A toy dog's driven wheel consists of a soft tyre and this hub, 400,000 of each a year. Distances run outward from the dog's centre plane.

- Axle: steel, 1.5 across, with a knurled end whose tip lies at 16.9. The hub is fixed to it for good and must find its own depth.
- Chassis: the axle leaves it through a face at 11.8, which the hub must not rub.
- Tyre: 4.5 wide, with its middle at 15.75. Its relaxed bore is 11.5 across, with a V-shaped groove round the middle, 0.25 deep and 1 wide. It is stretched on and must neither creep off nor slip.
- The leg outside the wheel begins at 19.
- Load: 28 N upward for a moment, and 8 mN m of torque.
- The outer face can be glimpsed behind the leg, so the axle's end should not show.

I make the hub as boss, web and rim, all with walls close to 1 mm, in ABS. A solid disc 4.5 mm thick would sink and cool slowly. The mould parts at the middle of the rim, and its gate stands on the closed end of the boss.

The rim is 12 mm across, so the tyre is stretched by 0.5 mm and grips. A ring, 0.25 mm high, fills the tyre's groove and keeps it from walking off sideways.

The boss is 3.4 mm across at its ends, with a 1.48 mm bore pressed over the knurl. The bore is blind, and its floor lies at 16.9, so the hub is pushed on until the axle's end stops it, and the steel stays hidden. The boss runs inward to 12.0, 0.2 mm short of the chassis, which leaves about 4.5 mm of grip between the chamfers. Outside, boss and rim both end at 18, 1 mm from the leg.

The model, in build123d:

```python
"""Rear hub. Boss, web and rim; z = 0 lies in the middle of the rim. It is pressed on until the axle's end meets the floor of its bore."""

from build123d import *

GLUE = 0.05  # the rim's wall is this much thicker at the web, as draft
FIT = 0.1
LEAD_IN = 0.3
REAR_IN = 13.5
REAR_W = 4.5
RIM_D = 12
BEAD = 0.25  # the ring round the rim that keeps the tyre in place
AXLE_D = 1.5
AXLE_L = 16.7
HUB_D = 3.4
FLOAT = 0.2
PRESS = 0.02
THIN = 1.1  # its walls
CHEEK_HALF = 11.8


def turned(points):
    """A piece of revolution from its outline (radius, z)."""
    with BuildPart() as part:
        with BuildSketch(Plane.XZ):
            Polygon(*points, align=None)
        revolve(axis=Axis.Z)
    return part.part


inner, half, rim = CHEEK_HALF + FLOAT - REAR_IN - REAR_W / 2, REAR_W / 2, RIM_D / 2
hole, floor = (AXLE_D - PRESS) / 2, AXLE_L + FLOAT - REAR_IN - half
face = [(HUB_D / 2 + FIT, THIN / 2), (rim - THIN - GLUE, THIN / 2), (rim - THIN, half), (rim - LEAD_IN, half), (rim, half - LEAD_IN), (rim, 2 * BEAD)]

result = turned([(hole + LEAD_IN, inner), (HUB_D / 2, inner), *[(r, -z) for r, z in face], (rim + BEAD, 0), *reversed(face), (HUB_D / 2, half), (0, half),
               (0, floor), (hole, floor), (hole, inner + LEAD_IN)])
```
